On a picking robot's moving platform, a small motor turns the tool. This part encloses and aligns it. Heights z, in mm; +x is the rear.

- Platform face at z = −2, with M3 screws from below on a 22.5 radius at 30°, 150°, 210° and 330°.
- Centring disc, 37.95 diameter, at the foot. Its four lugs, 8 wide, reach out to radius 22.5 and up to z = 12.03, at −10°, 80°, 170° and 260°. The platform's screws clamp it by these lugs.
- Stator: 37.96 diameter, z 1 to 35. Encoder: 33.96 diameter, z 37.5 to 40. Both are bonded in.
- Bearing: 21 × 5, z 40 to 45. Another bearing locates the shaft lengthwise.
- Air union: 15.4 diameter up to z = 55.7, its spindle up to 56.8, tightened from above. Its 8 mm fitting leaves rearward at z = 51.5.
- Leads leave rearward between stator and encoder, into a flat-backed box 24 wide, with M3 screws at y = ±8, z = 43.5.
- 1.5 N·m, 14 W of heat; light.
- 120 a year.

It has to shed heat, weigh little and offer a flat back, so I start from 45 mm hexagon bar in 6061 aluminium. The flats give the box its seat. The corners leave room for the M3 threads beside a 38 mm bore, where the wall at the flats is only 3.5 mm.

All seats are bored in one chucking, so that stator, encoder and bearing share one axis: 38 mm up to z = 35, 34 mm up to 40, then 21.03 mm for the bonded bearing. That seat is 0.2 mm deeper than the bearing, since the other bearing locates the shaft.

Above it a 16 mm opening takes the union and lets a key in from the top. Four slots, 8.05 mm wide, straddle the lugs. They end at z = 12, 0.03 mm short of the lugs' height, so that the screws clamp the disc. Holes of 6 and 8.5 mm at the rear pass leads and air fitting. The top edges are rounded R8.

The model, in CadQuery:

```python
"""Wrist housing. Built at the brief's heights, with the platform's face at z = -2; +x is its rear face."""

import math
import cadquery as cq

PITCH = {3: 0.5, 4: 0.7, 5: 0.8, 6: 1, 8: 1.25, 16: 2}
LEAD_IN = 0.4
PLATE_Z = (-6, -2)
WRIST_AF, WRIST_TOP, WRIST_ROUND, WRIST_OPENING, WRIST_SCREW_R = 45, 58, 8, 16, 22.5
STATOR_D, STATOR_Z, ENCODER_D, ENCODER_Z = 38, (1, 35), 34, (37.5, 40)
UPPER_BEARING = (12, 21, 5)
UPPER_SEAT = UPPER_BEARING[1] + 0.03
UPPER_BEARING_Z = ENCODER_Z[1]
SHAFT_TOP = UPPER_BEARING_Z + UPPER_BEARING[2]
SHIELD_LUG_TOP, SHIELD_LUG_W, SHIELD_LUG_ANGLES = 12, 8, [90 * k - 10 for k in range(4)]  # the centring disc's four lugs stand in slots of the housing's foot
SHIELD_PLAY = 0.05
LEAD_HOLE_Z, LEAD_HOLE_D, AIR_PORT_Z, AIR_PORT_D = (STATOR_Z[1] + ENCODER_Z[0]) / 2, 6, 51.5, 8.5  # in the rear face
BOX_SCREWS = ((-8, 43.5), (8, 43.5))


def polar(radius, angle):
    return radius * math.cos(math.radians(angle)), radius * math.sin(math.radians(angle))


def half_section(*points):
    """A profile of (radius, z) corners, to be revolved about Z."""
    return cq.Workplane("XZ").polyline(points).close()


def core_depth(depth, pitch):
    return depth + 2 * pitch


def tapped(places, d, depth):
    """A tapped hole down from each current location, with its core hole running on."""
    pitch = PITCH[d]
    return places.cboreHole(d - pitch, d, depth, core_depth(depth, pitch))


WRIST_SCREWS = [polar(WRIST_SCREW_R, angle) for angle in (30, 150, 210, 330)]  # in the housing's frame, one between each two lugs
WRIST_THREAD = 10
BOX_THREAD = 8

WRIST_CORNER_R = WRIST_AF / 2 / math.cos(math.radians(30))
WRIST_OUTLINE = [polar(WRIST_CORNER_R, 30 + 60 * k) for k in range(6)]

FOOT = cq.Workplane(cq.Plane(origin=(0, 0, PLATE_Z[1]), xDir=(1, 0, 0), normal=(0, 0, -1)))
REAR_FACE = cq.Workplane("YZ", origin=(WRIST_AF / 2, 0, 0))
WRIST_BORE = [(STATOR_D / 2 + LEAD_IN, PLATE_Z[1]), (STATOR_D / 2, PLATE_Z[1] + LEAD_IN), (STATOR_D / 2, STATOR_Z[1]), (ENCODER_D / 2, STATOR_Z[1]), (ENCODER_D / 2, UPPER_BEARING_Z),
              (UPPER_SEAT / 2 + LEAD_IN, UPPER_BEARING_Z), (UPPER_SEAT / 2, UPPER_BEARING_Z + LEAD_IN), (UPPER_SEAT / 2, SHAFT_TOP + 0.2),  # the lower bearing alone locates the shaft
              (WRIST_OPENING / 2, SHAFT_TOP + 0.2), (WRIST_OPENING / 2, WRIST_TOP)]

housing = (
    cq.Workplane("XY", origin=(0, 0, PLATE_Z[1]))
    .polyline(WRIST_OUTLINE).close()
    .extrude(WRIST_TOP - PLATE_Z[1])
    .faces(">Z").edges().fillet(WRIST_ROUND)
)
housing = housing.cut(half_section((0, PLATE_Z[1]), *WRIST_BORE, (0, WRIST_TOP)).revolve(360, (0, 0, 0), (0, 1, 0)))

# Four strips from the axis outward, at the centring disc's lugs.
lug_strip = cq.Workplane("XY", origin=(0, 0, PLATE_Z[1])).box(
    WRIST_AF, SHIELD_LUG_W + SHIELD_PLAY, SHIELD_LUG_TOP - PLATE_Z[1], centered=(False, True, False)
)
for angle in SHIELD_LUG_ANGLES:
    housing = housing.cut(lug_strip.rotate((0, 0, 0), (0, 0, 1), angle))

housing = tapped(housing.copyWorkplane(FOOT).pushPoints(WRIST_SCREWS), 3, WRIST_THREAD)
housing = housing.copyWorkplane(REAR_FACE).pushPoints([(0, LEAD_HOLE_Z)]).hole(LEAD_HOLE_D, WRIST_AF / 2)
housing = housing.copyWorkplane(REAR_FACE).pushPoints([(0, AIR_PORT_Z)]).hole(AIR_PORT_D, WRIST_AF / 2)
housing = tapped(housing.copyWorkplane(REAR_FACE).pushPoints(BOX_SCREWS), 3, BOX_THREAD)

result = housing
```
